The frame of a floor-cleaning robot is a flat steel plate with two upright rails under it, which carry the drive wheels. This part ties the rails together.

- Datum: underside of the plate, on the machine's centre line.
- The rails' inner faces stand 174 mm to each side. They are flat and upright, and reach at least 38 mm down.
- The same part is used at three places along the frame.
- A wheel crossing a threshold tries to fold its rail sideways, with a moment of 160 N m. Assume that one part takes it all.
- A motor cable crosses below; its top is 35 mm under the plate.
- Wet surroundings with detergent.
- 1,500 a year.

The moment bends the part in its own upright plane, so a flat bar on edge is the right shape. It is a plain rectangle of S235, 348 mm long, 32 mm high and 8 mm thick, laser-cut. It fills the space between the rails, and can be welded to both and to the plate along its top edge.

The section modulus is 8 × 32²/6 = 1,365 mm³. At 160 N m the stress is 117 MPa, half the yield of the steel. The 32 mm height leaves 3 mm over the cable.

There are no holes or bends, and the part is symmetrical, so it cannot be fitted the wrong way round at any of its three places. It is powder coated with the frame.

The model, in CadQuery:

```python
"""Cross member. Its length lies along x; z is measured up from the floor, and the underside of the plate is at z = 278."""

import cadquery as cq

PLATE_Z, PLATE_T = 290, 12  # top of the base plate
RAIL_Y, STEEL_T = 182, 8  # outer face of the rails; plate for the weldments

UNDER = PLATE_Z - PLATE_T

half = RAIL_Y - STEEL_T

result = cq.Workplane("XY", origin=(0, 0, UNDER - 32)).box(2 * half, STEEL_T, 32, centered=(True, True, False))
```
